Above a robot's elbow, a cable conduit must turn freely on the arm. This is the fixed half of that swivel, with the harness running down its middle. Datum: the top of a 4 mm steel bracket, z = 0, on the elbow axis.
- Bracket: 38.3 mm hole and four holes for M4 on a 52 mm circle at 45°; screws from below.
- Bearing 6808 (40 × 52 × 7 mm), lower face at z 27.5, its inner ring held here by a 40 mm shaft snap ring, 1.5 mm thick.
- Rotating sleeve: starts at z 13.5, 52 mm bore round the bearing.
- Cable bush, pushed in from below: for a 33 mm hole in a 6 mm wall, with barbs behind it.
- The arm's cover lifts off upward; its hole is 66.5 mm, in a roof that lies from z 3 to z 5.5.
- Load: the conduit's light pull, ±147.5°. Build rate 1,200 a year.

Everything here is round about one axis, so the part is turned from 6061 tube, with the bearing's seat and the snap ring's groove in one chucking.

A 38 mm spigot centres it in the bracket. The foot is 65 mm across up to z 5.5, then 62 mm up to z 12.5. It fills the cover's hole yet lets the cover pass, holds four blind M4 threads and stops 1 mm below the turning sleeve.

From there a slim neck, 43 mm across, rises inside the sleeve to a shoulder at z 27.5. The bearing is pressed onto a 40.01 mm journal above it, and the snap ring's groove follows directly.

The bore is 33 mm for the first 6 mm and 34 mm beyond. That step gives the bush's barbs an edge to catch behind. The wall is still 2.5 mm under the groove, enough for a conduit's pull. Both mouths are chamfered, since cables pass there.

The part in FreeCAD (millimetres):

```python
"""Swivel base."""

import math

import FreeCAD as App
import Part
from FreeCAD import Vector

LEAD_IN, EDGE_BREAK = 0.5, 0.3  # chamfers of a fit, and of a cut edge that a hand meets
COARSE = {3: 0.5, 4: 0.7, 5: 0.8, 6: 1.0, 8: 1.25}


def circle_of(d, count, start=45):
    angles = [math.radians(start + 360 * k / count) for k in range(count)]
    return [(d / 2 * math.cos(a), d / 2 * math.sin(a)) for a in angles]


def steps(z, *lengths):
    """A stepped profile from z, by (diameter, z at which it ends)."""
    return [p for (d, end), start in zip(lengths, [z, *[end for _, end in lengths]]) for p in ((d, start), (d, end))]


COVER_TOP = 544
COVER_WALL = 2.5
USER_T = 3
BRACKET_T = 4
BRACKET_Z = COVER_TOP - COVER_WALL - USER_T
BEARING_6808 = (40, 52, 7)
SWIVEL_D, SWIVEL_T, SWIVEL_BORE, SWIVEL_PILOT, SWIVEL_SEAT, SWIVEL_H, CLIP = 62, 12.5, 33, 38, 27.5, 38.5, (39, 43.6, 1.5)
SWIVEL_FOOT = 65
SWIVEL_FOOT_T = COVER_TOP - BRACKET_Z
SWIVEL_JOURNAL = BEARING_6808[0] + 0.01
SWIVEL_OUTSIDE = [(SWIVEL_PILOT - 1, -BRACKET_T), (SWIVEL_PILOT, LEAD_IN - BRACKET_T), (SWIVEL_PILOT, 0), (SWIVEL_FOOT - 2 * EDGE_BREAK, 0), (SWIVEL_FOOT, EDGE_BREAK),
                  (SWIVEL_FOOT, SWIVEL_FOOT_T - EDGE_BREAK), (SWIVEL_FOOT - 2 * EDGE_BREAK, SWIVEL_FOOT_T), (SWIVEL_D, SWIVEL_FOOT_T),
                  (SWIVEL_D, SWIVEL_T - LEAD_IN), (SWIVEL_D - 1, SWIVEL_T), (43, SWIVEL_T), (43, SWIVEL_SEAT), (SWIVEL_JOURNAL, SWIVEL_SEAT), (SWIVEL_JOURNAL, SWIVEL_H - LEAD_IN), (BEARING_6808[0] - 1, SWIVEL_H)]
SWIVEL_LAND, SWIVEL_THROAT = 6, SWIVEL_BORE + 1  # the bore widens behind a land, where the grommet's barbs catch
SWIVEL_INSIDE = [(SWIVEL_BORE + 2, -BRACKET_T), *steps(1 - BRACKET_T, (SWIVEL_BORE, SWIVEL_LAND - BRACKET_T), (SWIVEL_THROAT, SWIVEL_H - 1)), (SWIVEL_THROAT + 2, SWIVEL_H)]
CLIP_Z, CLIP_GROOVE = SWIVEL_SEAT + BEARING_6808[2], 1.6
SWIVEL_TAPS = circle_of(52, 4)
TAP_D, TAP_DEPTH = 4, 8


def half_section(outside, inside):
    """The half section of a turned piece from (diameter, z) along its outside and its bore."""
    points = [Vector(d / 2, 0, z) for d, z in [*outside, *reversed(inside)]]
    return Part.Face(Part.makePolygon(points + points[:1]))


def tube(bore, d, z0, z1):
    return half_section(steps(z0, (d, z1)), steps(z0, (bore, z1)))


def turned(section):
    return section.revolve(Vector(0, 0, 0), Vector(0, 0, 1), 360)


def blind_tap(x, y, d, depth):
    """A blind tapped hole that goes up from z = 0, with the drill's hole beyond the thread."""
    core = d - COARSE[d]  # The size of the drill.
    drilled = depth + 3 * COARSE[d]
    thread = Part.makeCylinder(d / 2, depth, Vector(x, y, 0))
    return thread.fuse(Part.makeCylinder(core / 2, drilled, Vector(x, y, 0))).removeSplitter()


base = turned(half_section(SWIVEL_OUTSIDE, SWIVEL_INSIDE))
base = base.cut(turned(tube(CLIP[0], SWIVEL_D, CLIP_Z, CLIP_Z + CLIP_GROOVE)))
for x, y in SWIVEL_TAPS:
    base = base.cut(blind_tap(x, y, TAP_D, TAP_DEPTH))

result = base.removeSplitter()
Part.show(result)
```
